- The black helmet of a toy astronaut, a hemisphere to look at. It covers a bubble mechanism and carries the bubble outlet and a lamp.
- Datum: the helmet's centre.
- Collar below: bore 85.3 mm, with a ledge 2.8 mm under the centre. It has four pockets at 0, 90, 180 and 270°, each 8.4 mm wide, reaching out to 43.3 mm radius, with their roofs 1.45 mm under the centre.
- Outlet bezel: 24.9 mm across, in front, its axis 55° above the horizontal.
- Lamp lens: an oval of 8.5 x 12.9 mm, in front, 27.5° above the horizontal. Both are fixed from inside.
- Everything else inside lies within 40.3 mm of the centre.
- Must stay on after falls of 850 mm. It is pushed in by hand, once. The mould should need no slides.
- 100,000 a year.

A helmet takes the first blow in many falls, so I choose polycarbonate, coloured black and moulded in a polished tool. The collar's bore gives the outside radius, 42.5 mm with 0.15 mm of play. A 1.8 mm wall leaves 40.7 mm inside, which clears the mechanism.

The skirt runs straight down from the centre to the ledge. Four barbs, 8 mm wide and 0.65 mm proud, snap into the collar's pockets. Going in, they must spring 0.65 - 0.15 = 0.5 mm, or 1.2% of the radius, which polycarbonate stands once. Their undersides slope, so they ride in; their tops are flat, so they hold.

The outlet's hole is 25 mm and the lamp's oval 8.6 x 13 mm. Both slant to the mould's pull, yet need no slide: the core shuts off the upper half of each hole and the cavity the lower half. The gate sits at a barb, where the collar hides it.

With the lamp at the brief's 27.5° the two holes come too close: the bridge between them is 1.2 mm wide outside and only 0.3 mm inside, too thin to fill well or to take a blow. So I put the lamp's axis at 25.5°; that leaves 2.7 mm outside and 1.7 mm inside. I ask the lens's designer to set lens and lamp 2° lower too. The lens keeps its shape, since the helmet is a sphere there.

The part in FreeCAD (millimetres):

```python
"""Dome. Its origin is the helmet's centre."""

import math
import FreeCAD as App
import Part
from FreeCAD import Vector

HEAD_Z, DOME_R, DOME_WALL = 127.5, 42.5, 1.8
OUTLET_RISE, LAMP_RISE = 55, 25.5  # degrees above the horizontal; a higher lamp would thin the bridge between the two holes
DOME_SEAT, BARB, BARB_Z, BARB_W = 124.7, 0.65, 126, 8  # four barbs hold the dome
OUTLET_D = 25
LAMP_OVAL = (8.6, 13)

ORIGIN, X, Z = Vector(0, 0, 0), Vector(1, 0, 0), Vector(0, 0, 1)


def polar(radius, degrees, origin=(0, 0)):
    return origin[0] + radius * math.cos(math.radians(degrees)), origin[1] + radius * math.sin(math.radians(degrees))


def turned(profile):
    """A profile of (radius, z) points turned about z. A point in a list is the middle of an arc."""
    loop = [*profile, profile[0]]
    points = [Vector(r, 0, z) for r, z in loop]
    edges = []
    for k, (start, end) in enumerate(zip(loop, loop[1:])):
        if isinstance(end, list):
            edges.append(Part.Arc(points[k], points[k + 1], points[k + 2]).toShape())
        elif not isinstance(start, list):
            edges.append(Part.LineSegment(points[k], points[k + 1]).toShape())
    return Part.Face(Part.Wire(edges)).revolve(ORIGIN, Z, 360)


def sector(profile, width, degrees):
    """A piece of a ring, width long, with its middle at that angle."""
    ring = turned(profile).rotated(ORIGIN, Z, 180)  # keeps the seam out of the piece
    block = Part.makeBox(60, width, 15, Vector(0, -width / 2, 115))
    return ring.common(block).rotated(ORIGIN, Z, degrees)


BARB_ANGLES = (0, 90, 180, 270)
OUTLET, LAMP = 90 - OUTLET_RISE, 90 - LAMP_RISE  # turned by these about x, z points out of the helmet
DOME_IN = DOME_R - DOME_WALL


def dome_holes():
    outlet = Part.makeCylinder(OUTLET_D / 2, 10, Vector(0, 0, 36))
    oval = Part.Ellipse(Vector(0, LAMP_OVAL[1] / 2, 39), Vector(-LAMP_OVAL[0] / 2, 0, 39), Vector(0, 0, 39))
    lamp = Part.Face(Part.Wire([oval.toShape()])).extrude(Vector(0, 0, 7))
    return [outlet.rotated(ORIGIN, X, OUTLET), lamp.rotated(ORIGIN, X, LAMP)]


seat = DOME_SEAT - HEAD_Z
barb = [(DOME_R - 1, DOME_SEAT), (DOME_R, DOME_SEAT), (DOME_R + BARB, BARB_Z - 0.4), (DOME_R + BARB, BARB_Z), (DOME_R - 1, BARB_Z)]
dome = turned([(DOME_IN, seat), (DOME_R, seat), (DOME_R, 0), list(polar(DOME_R, 45)), (0, DOME_R), (0, DOME_IN), list(polar(DOME_IN, 45)), (DOME_IN, 0)])
dome = dome.rotated(ORIGIN, Z, 110)  # keeps the seam clear of the holes and barbs
dome = dome.fuse([sector(barb, BARB_W, a).translated(Vector(0, 0, -HEAD_Z)) for a in BARB_ANGLES]).removeSplitter()
dome = dome.cut(dome_holes())

result = dome
Part.show(result)
```
